Design the draw rod between a hand knob and a clamp jaw on a hired camera head. The knob must open the jaw by 0.8 mm and no more, and must never come off.

Measure along the rod from the clamp body's outer face. Inward, the body has a 5.3 bore, 45.2 long. Beyond it the jaw has a 4.9 hole that ends at 55, crossed by a 2 mm pin at 52.5. Outward, there is a 1 mm washer, then the knob: 17 long, threaded M6 from 1 to 12.2 when tight, with an open well 8.5 across from there to its outer end. The rod is put in from the knob's side, through knob, washer and body.

Clamping pulls with 1,250 N. Outdoor dust and sweaty hands; 600 a year.

The rod goes in knob first, so its stop has to be a solid head at the outer end, and the rest must pass through the knob's M6 thread. I make the shank 4.8 mm, which clears that thread's 5 mm core, and cut M6 only where the knob runs.

The head is 8 mm across and 4 thick, and sits in the knob's well. Its underside lies at 13. The tight knob's thread ends at 12.2, so they meet after 0.8 mm. Below the head the rod is 68 mm long and bottoms in the jaw's hole.

A 2.1 mm cross hole lies 65.5 mm from the head, for the jaw's pin. It is the weakest section: about 8.3 mm² is left, and 1,250 N makes 150 MPa. Stainless 303 bears that and doesn't rust.

At 14 diameters long, the shank would bend away from the tool, so its tip has a 1.6 mm centre for the tailstock. In a 90° cone, only 0.8 mm deep, the tailstock's 60° centre would bear on nothing but its point, so I make the cone 60° too, which at 1.6 mm across is 1.4 mm deep. Its pilot may run into the cross hole, which is drilled after the turning.

The part in build123d (millimetres):

```python
"""Nadir stud. Along z, from the underside of its head."""

import math
from collections import namedtuple
from build123d import *

Hole = namedtuple("Hole", "d depth lead point angle", defaults=[0, True, 90])
POINT_ANGLE = 140
LEAD = 0.3
RIGHT = (1, 0, 0)
BASE_REAR = 30
JAW_RIB = -16
STUD_LENGTH = 68
STUD_SHANK = 4.8
STUD_THREAD = 6
STUD_CAP = 8
STUD_CAP_THICK = 4
STUD_THREAD_LENGTH, STUD_RELIEF, STUD_RELIEF_WIDTH, STUD_CENTRE = 11, 4.7, 1.6, 1.6
STUD_PROFILE = [
    (STUD_SHANK / 2 - LEAD, -STUD_LENGTH), (STUD_SHANK / 2, LEAD - STUD_LENGTH), (STUD_SHANK / 2, -STUD_THREAD_LENGTH),
    (STUD_THREAD / 2, (STUD_THREAD - STUD_SHANK) / 2 - STUD_THREAD_LENGTH), (STUD_THREAD / 2, 0), (STUD_CAP / 2, 0),
    (STUD_CAP / 2, STUD_CAP_THICK - LEAD), (STUD_CAP / 2 - LEAD, STUD_CAP_THICK)]
STUD_SEAT = Hole(STUD_SHANK + 0.1, 9, LEAD, False)
CROSS_PIN = 2
CROSS_PIN_AT = -22.5
CROSS_PIN_HOLE = Hole(CROSS_PIN + 0.1, STUD_SHANK)
STUD_HEAD = JAW_RIB - STUD_SEAT.depth + STUD_LENGTH - BASE_REAR


def on(normal, points):
    """Places on a face that looks along normal."""
    return Locations(*[Plane(origin=p, z_dir=normal) for p in points])


def closed(profile):
    """An outside profile, closed along the axis."""
    return [(0, profile[0][1]), *profile, (0, profile[-1][1])]


def turned(profile):
    corners = [p for p, q in zip(profile, profile[1:] + profile[:1]) if math.dist(p, q) > 1e-6]
    return Solid.revolve(Face(Wire.make_polygon([(r, 0, z) for r, z in corners])), 360, Axis.Z)


def point_of(d, angle=POINT_ANGLE):
    return d / 2 / math.tan(math.radians(angle / 2))


def drilled(hole, point_angle=POINT_ANGLE):
    r, tip = hole.d / 2, point_of(hole.d, point_angle) * hole.point
    add(turned([(0, 0), (r + hole.lead, 0), (r, -point_of(2 * hole.lead, hole.angle)), (r, -hole.depth), (0, -hole.depth - tip)]), mode=Mode.SUBTRACT)


def ring(outside, bore, z0, z1, mode=Mode.ADD):
    add(turned([(bore / 2, z0), (outside / 2, z0), (outside / 2, z1), (bore / 2, z1)]), mode=mode)


STUD_CROSS_HOLE = (STUD_SHANK / 2, 0, CROSS_PIN_AT - BASE_REAR - STUD_HEAD)

with BuildPart() as stud:
    with BuildSketch(Plane.XZ):
        Polygon(*closed(STUD_PROFILE), align=None)
    revolve(axis=Axis.Z)
    ring(STUD_CAP, STUD_RELIEF, -STUD_RELIEF_WIDTH, 0, Mode.SUBTRACT)
    add(turned([(0, -STUD_LENGTH), (STUD_CENTRE / 2, -STUD_LENGTH), (0, point_of(STUD_CENTRE, 60) - STUD_LENGTH)]), mode=Mode.SUBTRACT)  # 60 degrees, as the tailstock's centre
    with on(RIGHT, [STUD_CROSS_HOLE]):
        drilled(CROSS_PIN_HOLE)

result = stud.part
```
